Design the cross-piece that holds a master cylinder between the two side plates of a handbrake frame; 1,500 are needed each year. Take the cylinder's axis and its flange face, which bears on the rear of this piece, as datum. Two M6 x 20 screws pass through 11 mm flange ears, 28.6 mm above and below the axis, and pull rearwards with 2,285 N each at worst. The side plates are 46 mm apart inside, and each has an upright mortise 20 x 6 mm and 2.8 mm deep, centred on the axis and 6 mm ahead of the face, with M4 screws 16.5 mm above and below it that reach 8 mm inwards. A 35 mm rubber boot sits in the middle, and a clevis 32 mm wide and 19 mm high must pass through at assembly.

The M6 screws leave 9 mm of thread beyond the ears, so I use 12 mm 6061-T6 bar, milled and anodised. Each screw gets a rounded lobe 19 mm across. The opening is 36 mm wide and 41 mm high, which leaves the boot 0.5 mm on each side and lets the clevis through.

That leaves side walls of 5 mm, the weakest place. Counting only the tenons as support, they carry 2,285 × (28.6 − 3.4) = 58 Nm over 2 × 5 × 12²/6 = 240 mm³, or 240 MPa against a yield of about 275. It holds, with little to spare.

One tenon on each edge, 19.6 x 5.94 x 2.5 mm, takes the brake force at 67 MPa, and the M4 screws only clamp. Their holes sit where the opening curves away and the wall is thicker. The drill breaks into the opening, so the taps stop at 10 mm.

The part in FreeCAD (millimetres):

```python
"""Upright; y runs up from the cylinder's axis, z rearwards from the front face, so the flange bears at z = UPRIGHT_T."""

import FreeCAD as App
import Part
from FreeCAD import Vector
from math import radians, sin, tan

INSIDE = 46
UPRIGHT_T = 12
UPRIGHT_SCREWS = (-16.5, 16.5)
SCREW_D = 4
SCREW_CORE = 3.3
UPRIGHT_DEPTHS = (15, 10)
MORTISE_L = 20
MORTISE_W = 6
MORTISE_DEPTH = 2.8
TENON_L, TENON_W, TENON_H = MORTISE_L - 0.4, MORTISE_W - 0.06, MORTISE_DEPTH - 0.3
FLANGE_PITCH = 57.2
FLANGE_SCREW_D = 6
LOBE_D = 19
OPENING_H, OPENING_W = 41, 36  # the boot passes through
SHOULDERS = (28, -22)
FLANGE_HOLES = [(0, -FLANGE_PITCH / 2), (0, FLANGE_PITCH / 2)]


def slot(length, width, height):
    """Round-ended bar on the XY plane, long in y."""
    r = width / 2
    c = length / 2 - r
    outline = [
        Part.LineSegment(Vector(r, -c, 0), Vector(r, c, 0)),
        Part.Arc(Vector(r, c, 0), Vector(0, c + r, 0), Vector(-r, c, 0)),
        Part.LineSegment(Vector(-r, c, 0), Vector(-r, -c, 0)),
        Part.Arc(Vector(-r, -c, 0), Vector(0, -c - r, 0), Vector(r, -c, 0)),
    ]
    wire = Part.Wire([curve.toShape() for curve in outline])
    return Part.Face(wire).extrude(Vector(0, 0, height))


half, slope = INSIDE / 2, radians(25)
apex = FLANGE_PITCH / 2 + LOBE_D / 2 / sin(slope)
high, low = SHOULDERS
right = [(0, apex, LOBE_D / 2), ((apex - high) * tan(slope), high, 4.5), (half, high, 5),
         (half, low, 2), ((apex + low) * tan(slope), low, 4.5), (0, -apex, LOBE_D / 2)]
corners = right + [(-x, y, radius) for x, y, radius in right[-2:0:-1]]

points = [Vector(x, y, 0) for x, y, _ in corners]
upright = Part.Face(Part.makePolygon(points + points[:1])).extrude(Vector(0, 0, UPRIGHT_T))
for x, y, radius in corners:
    middle = Vector(x, y, UPRIGHT_T / 2)
    corner = min(upright.Edges, key=lambda edge: edge.CenterOfMass.distanceToPoint(middle))
    upright = upright.makeFillet(radius, [corner])

upright = upright.cut(slot(OPENING_H, OPENING_W, UPRIGHT_T))
for x, y in FLANGE_HOLES:
    upright = upright.cut(Part.makeCylinder(FLANGE_SCREW_D / 2, UPRIGHT_T, Vector(x, y, 0)))

depth, tap_depth = UPRIGHT_DEPTHS
for side in (-1, 1):
    inward = Vector(-side, 0, 0)
    # A drilled hole with its thread; the drill comes out in the opening
    for y in UPRIGHT_SCREWS:
        start = Vector(side * half, y, UPRIGHT_T / 2)
        upright = upright.cut(Part.makeCylinder(SCREW_CORE / 2, depth, start, inward))
        upright = upright.cut(Part.makeCylinder(SCREW_D / 2, tap_depth, start, inward))
    tenon = slot(TENON_L, TENON_W, TENON_H)
    tenon.Placement = App.Placement(
        Vector(side * half, 0, UPRIGHT_T / 2), App.Rotation(Vector(0, 1, 0), side * 90)
    )
    upright = upright.fuse(tenon)

result = upright.removeSplitter()
Part.show(result)
```
